We need the pivot on which a link of a spring-loaded support arm swings on its end block. Measure everything outwards from the block's flank.

- The block has an 8 mm seat, 4 mm deep, and behind its floor an M6 thread 12 mm long.
- The link carries a drawn-cup needle bearing, 8 mm bore, from 0.5 to 8.5 mm. It has no inner ring.
- An acetal washer, 8.2 mm bore and 16 mm outside, sits in the link with its outer face at 9.5 mm. The pivot must hold it in, with 0.1 mm of play.

The bearing puts 1.2 kN across the pivot, and the washer pushes outwards with 0.4 kN. The link swings 58° each way at hand speed, hundreds of times a day, in dust and damp. It is fitted from outside, where only a key can reach. We use 3,200 a year.

The needles run straight on this part, so its journal must be hard and round. I turn it from 16MnCr5, case-harden and grind the journal, and nickel-plate the rest against damp.

The journal is 7.99 mm across and 13.6 mm long: 4 mm in the seat and 9.6 mm outside, which leaves the 0.1 mm of play under the head. It screws down on to the seat's floor, so the 8 mm seat takes the side load and the M6 thread only clamps and holds the washer's thrust. The washer drags the head both ways as the link swings, so the thread is fitted with medium threadlocker to keep it from working loose. At the block's face the bending is 1200 N × 4.5 mm = 5.4 N m, or about 110 MPa in 8 mm.

The head is 15 mm across and 2.5 mm thick, and covers nearly all of the washer. An undercut 0.8 mm wide lets the grinding wheel run out beneath it. A 4 mm hex socket keeps the head flat. The socket's pilot hole runs on into the journal and ends just short of the block's face, where the bending is greatest.

The part in CadQuery (millimetres):

```python
"""Trunnion. The head's underside is at z = 0; the needles run on the hardened journal."""

import cadquery as cq

SLIP = 0.01  # off a shaft that is pushed into a ring or a reamed hole
BLOCK_W = 42
CHEEK_IN = BLOCK_W / 2 + 0.5
PIVOT_BORE = 8
PIVOT_L = 8
PIVOT_WASHER, WASHER_SEAT, PIVOT_PLAY = (8.2, 16, 1), 0.5, 0.1  # pressed into the link, under the trunnion's head: bore, outside, thickness
BOSS_OUT = CHEEK_IN + PIVOT_L + WASHER_SEAT
TRUNNION_HEAD, TRUNNION_HEAD_H = 15, 2.5
TRUNNION_Y = BOSS_OUT - WASHER_SEAT + PIVOT_WASHER[2] + PIVOT_PLAY  # the head's underside
TRUNNION_SEAT, TRUNNION_M, TRUNNION_STUD = 4, 6, 10  # the journal is screwed down on to the floor of its seat in the block
TRUNNION_JOURNAL = TRUNNION_Y - BLOCK_W / 2 + TRUNNION_SEAT
TRUNNION_L = TRUNNION_JOURNAL + TRUNNION_STUD
TRUNNION_UNDERCUT, TRUNNION_EDGE = (0.8, 0.15), 0.3  # the grinding wheel runs out under the head: width, depth
TRUNNION_CROWN, TRUNNION_POINT, TRUNNION_RELIEF = (2, 1.2), 0.7, 2
TRUNNION_HEX, TRUNNION_HEX_DEPTH, TRUNNION_HOLLOW = 4, 3.5, 12  # the socket's pilot hole runs on into the journal

r, m, core, top = (PIVOT_BORE - SLIP) / 2, TRUNNION_M / 2, TRUNNION_M / 2 - TRUNNION_POINT, TRUNNION_HEAD_H
head, relief, (undercut, neck) = TRUNNION_HEAD / 2, -TRUNNION_JOURNAL - TRUNNION_RELIEF, TRUNNION_UNDERCUT

socket = (
    cq.Workplane("XY", origin=(0, 0, top))
    .polygon(6, TRUNNION_HEX, circumscribed=True)
    .extrude(-TRUNNION_HEX_DEPTH)
    .rotate((0, 0, 0), (0, 0, 1), 30)
)
pilot = (
    cq.Workplane("XY", origin=(0, 0, top))
    .circle(TRUNNION_HEX / 2 - 0.05)
    .extrude(-TRUNNION_HOLLOW)
)

trunnion = (
    cq.Workplane("XZ")
    .polyline([
        (0, top), (head - TRUNNION_CROWN[0], top), (head, top - TRUNNION_CROWN[1]), (head, 0), (r - neck, 0), (r - neck, -undercut),
        (r, -undercut), (r, TRUNNION_EDGE - TRUNNION_JOURNAL), (r - TRUNNION_EDGE, -TRUNNION_JOURNAL),
        (core, -TRUNNION_JOURNAL), (core, relief), (m, relief), (m, TRUNNION_POINT - TRUNNION_L), (core, -TRUNNION_L), (0, -TRUNNION_L)])
    .close()
    .revolve(360, (0, 0), (0, 1))
    .cut(socket)
    .cut(pilot)
    .edges(cq.selectors.NearestToPointSelector((0, 0, top - TRUNNION_HOLLOW)))
    .fillet(TRUNNION_EDGE)
)

result = trunnion
```
